- Last-axis drive of a hollow robot wrist: this spur gear takes torque from a pinion and passes it to a thin sleeve.
- Pinion: 17 teeth, module 1.5, 20° pressure angle, 60 mm from the sleeve's axis.
- Sleeve: 79.96 mm outside. Two keys opposite each other, 6 mm wide and 12 mm long, stand out to a radius of 42.7 mm.
- Along the axis there are 16.4 mm between a fixed wall and the next gear. A 2 mm thrust washer goes on each side of this gear.
- Torque on the sleeve: 55 N m rated, 60 N m peak; up to 202 rpm, both ways, with little play.
- Runs in grease. Needed: 300 a year.

Centre distance and pinion fix the teeth: 2 × 60 / 1.5 - 17 = 63. The washers leave 12.4 mm, so the gear is 12 mm wide and keeps 0.1 mm at each running face.

At 60 N m the tooth force is 60,000 / 47.25 = 1,270 N. That gives about 1,270 / (12 × 1.5 × 0.42) = 170 MPa at the root, which suits case-hardened 16MnCr5. The blank is turned from tube, since most of a solid bar would be bored away; then the slots are broached and the teeth hobbed, with stock for grinding. The flanks are ground after hardening: a ring this thin can warp by 0.05 mm, which would take up 2 × 0.05 × tan 20° = 0.036 mm of play, and these teeth are thinned by only 0.015 mm.

The bore is 80 mm, ground after hardening, and the 0.04 mm of play on the sleeve can be filled with retaining compound. The two slots reach a radius of 42.9 mm, just over the keys. This leaves 2.4 mm under the tooth roots, the thinnest place. Slots 6.01 mm wide keep the play between key and gear small.

CAD program (build123d, mm):

```python
"""Twist gear. Its axis is z; the fixed wall lies at z = -160, and the next gear begins at z = -143.6."""

import math
from build123d import *

BACKLASH = 0.015
CORE_BEARING = (80, 96)
SPUR_M = 1.5
SUN_TEETH = 63
SPUR_W = 12
GEAR_6_Z = -157.8


def spin(angle):
    return Rot(0, 0, angle)


def outline(*points, on=Plane.XZ):
    """A face through corners (u, v); a third number rounds the corner, or, if negative, chamfers it."""
    spots, edges, ends = [Vector(p[0], p[1]) for p in points], [], []
    for k, p in enumerate(points):
        here, size = spots[k], p[2] if len(p) > 2 else 0
        a, b = (spots[k - 1] - here).normalized(), (spots[(k + 1) % len(spots)] - here).normalized()
        half = math.radians(a.get_angle(b)) / 2
        back = size / math.tan(half) if size > 0 else -size
        ends.append((here + a * back, here + b * back))
        if size > 0:
            edges.append(Edge.make_three_point_arc(ends[-1][0], here + (a + b).normalized() * (size / math.sin(half) - size), ends[-1][1]))
        elif size < 0:
            edges.append(Edge.make_line(*ends[-1]))
    edges += [Edge.make_line(p[1], q[0]) for p, q in zip(ends, ends[1:] + ends[:1]) if (p[1] - q[0]).length > 1e-6]
    face = Face(Wire(edges))
    return on * (face if face.normal_at().Z > 0 else -face)


def disc(r, on=Plane.XY):
    return Face(Wire.make_circle(r, on))


def polar(r, angle):
    return r * math.cos(math.radians(angle)), r * math.sin(math.radians(angle))


def level(z):
    return Plane.XY.offset(z)


def block(x0, x1, y0, y1, z0, z1):
    return Solid.make_box(x1 - x0, y1 - y0, z1 - z0, Plane((x0, y0, z0)))


def turned(*points):
    """The solid that an outline of (radius, z) sweeps about z."""
    return Solid.revolve(outline(*points), 360, Axis.Z)


def spur_points(module, teeth, internal=False):
    """Involute flanks, tooth by tooth; for an internal gear, the shape of its hole, with a gap on +x."""
    r = module * teeth / 2
    base = r * math.cos(math.radians(20))
    low, high = (r - 0.9 * module, r + 1.25 * module) if internal else (r - 1.25 * module, r + module)

    def involute(radius):
        a = math.acos(min(1, base / radius))
        return math.tan(a) - a
    width = math.pi * module / 2 + BACKLASH * (1 if internal else -1)
    radii = [low, (low + r) / 2, r, (2 * r + high) / 3, (r + 2 * high) / 3, high] if internal else [low, max(base, (low + r) / 2), r, (r + high) / 2, high]
    flank = [(radius, math.degrees(width / 2 / r + involute(r) - involute(radius))) for radius in radii]
    if teeth < 30:
        tip, deep = 0.2 * module, 1.05 * module      # the hob's rounded corner leaves a fillet at the root
        corner = width / 2 + deep * math.tan(math.radians(20)) + tip / math.cos(math.radians(20))
        rolls = [(deep * u / v, deep * u / v + u, r - deep - v) for u, v in (polar(tip, angle) for angle in (90, 60, 42, 30))]
        flank[:1] = [(math.hypot(x, y), math.degrees((corner + roll) / r - math.atan2(x, y))) for roll, x, y in rolls]
    return [polar(radius, 360 * k / teeth + hand * half) for k in range(teeth) for hand in (-1, 1) for radius, half in flank[::-hand]]


def cut_teeth(module, teeth, z0, z1):
    extrude(disc(module * (teeth / 2 + 2), level(z0)) - outline(*spur_points(module, teeth), on=level(z0)), z1 - z0, dir=(0, 0, 1), mode=Mode.SUBTRACT)


KEY, KEY_TURNS, KEY_PLAY = (6, 4, 12), (0, 180), 0.01      # the sleeve is too thin for a key of the size usual at this bore; the gear is bonded on with retaining compound as well
SUN_TIP = SPUR_M * (SUN_TEETH / 2 + 1)


def twist_gear_blank():
    bore = CORE_BEARING[0] / 2
    return turned((bore, GEAR_6_Z, -0.3), (SUN_TIP, GEAR_6_Z, -0.3), (SUN_TIP, GEAR_6_Z + SPUR_W, -0.3), (bore, GEAR_6_Z + SPUR_W, -0.3))


with BuildPart() as gear:
    add(twist_gear_blank())
    cut_teeth(SPUR_M, SUN_TEETH, GEAR_6_Z, GEAR_6_Z + SPUR_W)
    add([spin(a) * block(0, 42.9, -(KEY[0] + KEY_PLAY) / 2, (KEY[0] + KEY_PLAY) / 2, GEAR_6_Z - 1, GEAR_6_Z + SPUR_W + 1) for a in KEY_TURNS], mode=Mode.SUBTRACT)

result = gear.part
```
